The player's hand runs along this part, and six strings try to bend it with 850 N. Measure back from the fingerboard's nut end, and down from its underside.

The fingerboard is 46.2 mm wide at the datum and 61 mm at 433.5 mm. The body's flat end wall stands at 352.1 mm. A stick from the body enters there: 20 mm wide, 24 mm long, its underside 52 mm down. A 5 mm tension rod lies beneath the board, its axis 5.2 mm down at 17 mm, 10.3 mm at 161 mm and 5.6 mm at 298 mm, where a 9.5 mm cross dowel holds it, reaching 14.6 mm down. At its front end are a plate 9.5 × 12.7 × 3 mm and a 7 mm round nut, which must be reached and withdrawn from the head.

A 5.5 mm string nut sits ahead of the board. Six bought tuners need 8.7 mm holes, 33.5 mm apart, in wood 15 mm thick. Two 2.2 mm screws hold each to the head's back, in line with its row: 10 mm from the post toward the nut and 15 mm toward the tip. Two 1.2 mm nails hold a shield on the middle of the head's face, 128.5 and 147.5 mm from the bend. 300 a year.

Hard maple, grain lengthwise, suits a part that is carved for the hand and loaded along its length. The back is half an ellipse, 16.5 mm deep at the nut and 18 mm toward the body, where it swells into a heel 70 mm deep.

The heel's mortise is 20.2 mm wide and 31 mm long. Its 6.5 mm corner radii suit the cutter and lie beyond the tenon's end.

The rod lies in a round-bottomed channel, 5.2 mm wide above its axis. At the front a pocket seats the plate square to the rod, and a 7.94 mm groove in line with it lets key and nut pass. That groove makes the weakest section, at about 10 MPa under the strings: their 850 N pull 14.2 mm above its centroid, and press its face with 12,100 N·mm × 7.35 mm / 10,400 mm⁴ + 850 N / 541 mm².

The head leans back 14° to hold the strings down on their nut, and takes three tuners a side to stay short. The wood is left thicker behind the bend.

Neck and head are routed from face and back, drilled in a jig and sprayed.

The part in FreeCAD (millimetres):

```python
"""Neck. The fingerboard's nut end lies at x = 637 and its underside at z = 0; the head points to +x."""

import FreeCAD as App
import Part
from FreeCAD import Vector
from math import cos, hypot, pi, radians, sin, tan

SCALE, NUT_X = 635, 637
FRET_X = [NUT_X - SCALE * (1 - 2 ** (-n / 12)) for n in range(20)]  # 0 is the nut
TUNER_PILOT = (1.6, 10)
PIN_PILOT = (1, 8)
DEPTH = 79.4
JOINT_X = FRET_X[14]
STICK_W = 20
STICK_BOTTOM = -52
GLUE = 0.1
NUT_W, NUT_T, BOARD_END_X, BOARD_END_W = 46.2, 5.5, 203.5, 61
NECK_DEPTH, NECK_DEPTH_HEEL, HEEL_L, HEEL_SWELL, HEEL_Z = 16.5, 18, 72, 68, -70
THROAT_L, THROAT_EASE, THROAT_FLARE, THROAT_DIVE = 55, 8, 0.5, 1.2
HEAD_X, HEAD_ANGLE, HEAD_T, VOLUTE_Z = NUT_X + NUT_T, 14, 15, -17
HEAD_CORNER, HEAD_TAPER = (788, 38.6), 3.75
HEAD_CREST = [(791.5, 19.5), (795.5, 9.5), (798.5, 0)]
MORTISE_L, MORTISE_R = 31, 6.5
SHIELD_AT, SHIELD_PINS = 137.5, (-9, 10)
ROD_D = 5
ROD_X = 628
ROD_Z = -4.7
ROD_DIP = 3.5
ROD_R = 2000
ROD_LEAD, ROD_TAIL, CHANNEL_W = 30, 19, 5.2
ANCHOR_HOLE = 9.7
ANCHOR_Z = (-9, 5)
ANCHOR_GRIP = 4
PLATE = (9.525, 12.7, 3)
ROD_SEAT = -11
POCKET_L, POCKET_W, POCKET_Z, POCKET_R = 6, 18.5, -10.5, 2.5
ACCESS_D, ACCESS_L = 7.94, 55  # the groove in line with the rod: the key goes straight in, and the nut screws right out
TUNER_FIRST, TUNER_PITCH, TUNER_Y, TUNER_HOLE = 50.5, 33.5, 21, 8.7
TUNER_SCREWS = (-10, 15)
X_AXIS, Y_AXIS, Z_AXIS = Vector(1, 0, 0), Vector(0, 1, 0), Vector(0, 0, 1)


def shift(x, y=0, z=0):
    return App.Placement(Vector(x, y, z), App.Rotation())


HEAD = App.Placement(Vector(HEAD_X, 0, 0), App.Rotation(Y_AXIS, HEAD_ANGLE))
ROD = App.Placement(Vector(ROD_X, 0, ROD_Z), App.Rotation(Y_AXIS, 90 - ROD_DIP))  # z runs out of the rod's adjusting end
SIDES = [1, 1, 1, -1, -1, -1]
TUNERS = [HEAD * App.Placement(Vector(TUNER_FIRST, side * TUNER_Y, -HEAD_T), App.Rotation(Z_AXIS, side * HEAD_TAPER))
          * shift(row * TUNER_PITCH)
          for side, row in zip(SIDES, (0, 1, 2, 2, 1, 0))]  # on the back of the head, z into the wood


def board_half(x):
    return (NUT_W + (BOARD_END_W - NUT_W) * (NUT_X - x) / (NUT_X - BOARD_END_X)) / 2


# the rod's bow: where it starts, half its length and its sag
DIP = radians(ROD_DIP)
BOW_X, BOW_Z = ROD_X - ROD_LEAD * cos(DIP), ROD_Z - ROD_LEAD * sin(DIP)
BOW_HALF, BOW_SAG = ROD_R * sin(DIP), ROD_R * (1 - cos(DIP))


def rod_line(y=0):
    """The truss rod's centre line, drawn at y, from the adjusting end to the anchored one."""
    start = Vector(ROD_X, y, ROD_Z)
    bow_start = Vector(BOW_X, y, BOW_Z)
    bow_middle = Vector(BOW_X - BOW_HALF, y, BOW_Z - BOW_SAG)
    bow_end = Vector(BOW_X - 2 * BOW_HALF, y, BOW_Z)
    end = bow_end + Vector(-ROD_TAIL * cos(DIP), 0, ROD_TAIL * sin(DIP))
    return [
        Part.LineSegment(start, bow_start).toShape(),
        Part.Arc(bow_start, bow_middle, bow_end).toShape(),
        Part.LineSegment(bow_end, end).toShape(),
    ]


ANCHOR_AT = (BOW_X - 2 * BOW_HALF - (ROD_TAIL - ANCHOR_GRIP) * cos(DIP),
             BOW_Z + (ROD_TAIL - ANCHOR_GRIP) * sin(DIP))  # x, z


def make_truss_rod():
    circle = Part.Circle(ROD.Base, ROD.Rotation.multVec(Z_AXIS), ROD_D / 2)
    return Part.Wire(rod_line()).makePipeShell([Part.Wire([circle.toShape()])], True, False)


def pocket_ends(z):
    """The plate's pocket at height z: its seat, square to the rod, and its far wall."""
    seat = ROD.multVec(Vector(0, 0, ROD_SEAT))
    return seat.x - (z - seat.z) * tan(radians(ROD_DIP)), seat.x + POCKET_L


ACCESS = ROD * shift(0, 0, ROD_SEAT + PLATE[2] + 1.5)


def neck_section(x):
    """Half width and depth of the neck's elliptic back: it swells into the heel and flares into the head."""
    flare = THROAT_FLARE * (hypot(max(x - NUT_X, 0), THROAT_EASE) - THROAT_EASE)
    heel = HEEL_SWELL * cos(pi / 2 * min((x - JOINT_X) / HEEL_L, 1)) ** 2
    depth = NECK_DEPTH + (NECK_DEPTH_HEEL - NECK_DEPTH) * (NUT_X - x) / (NUT_X - JOINT_X)
    return board_half(x) + flare, depth + heel + THROAT_DIVE * flare


NECK_SPANS = [(JOINT_X, JOINT_X + HEEL_L, 12), (JOINT_X + HEEL_L, NUT_X, 1), (NUT_X, NUT_X + THROAT_L, 14)]  # heel, shaft, throat


def section_wire(x):
    """The half ellipse of the neck's back at x."""
    half_width, depth = neck_section(x)
    left, right = Vector(0, -1, 0), Vector(0, 1, 0)
    half_circle = Part.Wire([
        Part.Arc(left, Vector(0, 0, -1), right).toShape(),
        Part.LineSegment(right, left).toShape(),
    ])
    return half_circle.transformGeometry(
        App.Matrix(1, 0, 0, x, 0, half_width, 0, 0, 0, 0, depth, 0, 0, 0, 0, 1)
    )


def loft_span(wires):
    """A solid through the half ellipses, with a true plane for its top."""
    faces = Part.makeLoft(wires, True, False, False, 8).Faces
    faces.sort(key=lambda face: face.CenterOfMass.z)
    top = Part.Face(faces.pop().OuterWire)
    if top.normalAt(0, 0).z < 0:
        top.reverse()
    return Part.Solid(Part.Shell(faces + [top]))


def crest_half(side):
    """The curved end of the head from its corner to the middle, on the side of +y (1) or -y (-1)."""
    curve = Part.BSplineCurve()
    curve.interpolate(
        Points=[Vector(x, side * y, 0) for x, y in [HEAD_CORNER] + HEAD_CREST],
        InitialTangent=Vector(0.05, -side, 0),
        FinalTangent=Vector(0, -side, 0),
    )
    return curve


def head_plan():
    x, y = HEAD_CORNER
    waist = (NUT_X - 20, y - (x - NUT_X + 20) * tan(radians(HEAD_TAPER)))
    half = [(JOINT_X - 1, y), waist, HEAD_CORNER]
    sides = Part.makePolygon(
        [Vector(px, -py, 0) for px, py in reversed(half)] + [Vector(px, py, 0) for px, py in half]
    )
    crest = crest_half(1)
    crest.join(crest_half(-1))
    return Part.Face(Part.Wire(sides.Edges + [crest.toShape()]))


def head_z(x, under=0):
    """The head's face at x, or the plane so far under it."""
    return -(x - HEAD_X) * tan(radians(HEAD_ANGLE)) - under / cos(radians(HEAD_ANGLE))


VOLUTE_X = HEAD_X + (head_z(HEAD_X, HEAD_T) - VOLUTE_Z) / tan(radians(HEAD_ANGLE))


def tuner_pilots():
    return [tuner * shift(x) for tuner in TUNERS for x in TUNER_SCREWS]


def shield_pins():
    return [HEAD * shift(SHIELD_AT + x) for x in SHIELD_PINS]


def neck_blank():
    """The carved neck before its channels and holes."""
    tip = HEAD_CREST[-1][0] + 1
    blank = Part.makeBox(tip, 1.5 * DEPTH, DEPTH, Vector(NUT_X + THROAT_L, -0.75 * DEPTH, -DEPTH))
    for start, end, steps in NECK_SPANS:
        wires = [section_wire(start + (end - start) * n / steps) for n in range(steps + 1)]
        blank = blank.fuse(loft_span(wires))
    outline = [
        (JOINT_X - 1, 1), (JOINT_X - 1, HEEL_Z), (NUT_X - 5, HEEL_Z), (NUT_X - 5, VOLUTE_Z), (VOLUTE_X, VOLUTE_Z),
        (tip, head_z(tip, HEAD_T)), (tip, head_z(tip)), (HEAD_X - 4, head_z(HEAD_X - 4)), (JOINT_X - 1, 1),
    ]
    profile = Part.Face(Part.makePolygon([Vector(x, DEPTH, z) for x, z in outline]))
    profile = profile.extrude(Vector(0, -2 * DEPTH, 0))
    plan = head_plan().translated(Vector(0, 0, -DEPTH)).extrude(Vector(0, 0, 2 * DEPTH))
    return blank.common(profile).common(plan)


def rounded_rectangle(start, end, width, radius, z=0):
    """A wire at height z from x = start to x = end, centred on y = 0."""
    y = width / 2 - radius
    centres = [(end - radius, y), (start + radius, y), (start + radius, -y), (end - radius, -y)]
    arcs = []
    for n, (cx, cy) in enumerate(centres):
        points = [
            Vector(cx + radius * cos(a), cy + radius * sin(a), z)
            for a in (n * pi / 2, (n + 0.5) * pi / 2, (n + 1) * pi / 2)
        ]
        arcs.append(points)
    edges = []
    for n, points in enumerate(arcs):
        edges.append(Part.Arc(*points).toShape())
        edges.append(Part.LineSegment(points[2], arcs[(n + 1) % 4][0]).toShape())
    return Part.Wire(edges)


def pegs(places, diameter, length, direction=Z_AXIS):
    """A cylinder at each placement."""
    shapes = []
    for place in places:
        peg = Part.makeCylinder(diameter / 2, length, Vector(0, 0, 0), direction)
        peg.Placement = place * peg.Placement
        shapes.append(peg)
    return shapes


neck = neck_blank()

# mortise for the stick
mortise = rounded_rectangle(JOINT_X - MORTISE_L, JOINT_X + MORTISE_L, STICK_W + 2 * GLUE, MORTISE_R)
neck = neck.cut(Part.Face(mortise).extrude(Vector(0, 0, STICK_BOTTOM)))

# round-bottomed channel for the rod
neck = neck.cut(make_truss_rod())
floor = rod_line(CHANNEL_W / 2)
tail = floor[-1].Vertexes[-1].Point
rim = Part.makePolygon([
    tail,
    Vector(tail.x, CHANNEL_W / 2, 0),
    Vector(ROD_X, CHANNEL_W / 2, 0),
    Vector(ROD_X, CHANNEL_W / 2, ROD_Z),
])
neck = neck.cut(Part.Face(Part.Wire(floor + rim.Edges)).extrude(Vector(0, -CHANNEL_W, 0)))

# hole for its anchor
neck = neck.cut(
    Part.makeCylinder(ANCHOR_HOLE / 2, -(ANCHOR_AT[1] + ANCHOR_Z[0]), Vector(ANCHOR_AT[0], 0, 0), -Z_AXIS)
)

# pocket for its plate
pocket = []
for z in (POCKET_Z, 1):
    seat, stop = pocket_ends(z)
    pocket.append(rounded_rectangle(seat, stop, POCKET_W, POCKET_R, z))
neck = neck.cut(Part.makeLoft(pocket, True))

# groove for its nut and the key
r = ACCESS_D / 2
groove_bottom = Part.Arc(Vector(0, -r, 0), Vector(r, 0, 0), Vector(0, r, 0)).toShape()
groove_sides = Part.makePolygon([Vector(0, r, 0), Vector(-3 * r, r, 0), Vector(-3 * r, -r, 0), Vector(0, -r, 0)])
groove = Part.Face(Part.Wire([groove_bottom] + groove_sides.Edges)).extrude(Vector(0, 0, ACCESS_L))
groove.Placement = ACCESS
neck = neck.cut(groove)

# tuners, their screws and the shield's pins
neck = neck.cut(pegs(TUNERS, TUNER_HOLE, HEAD_T + 1))
neck = neck.cut(pegs(tuner_pilots(), TUNER_PILOT[0], TUNER_PILOT[1]))
neck = neck.cut(pegs(shield_pins(), PIN_PILOT[0], PIN_PILOT[1], -Z_AXIS))

result = neck.removeSplitter()
Part.show(result)
```
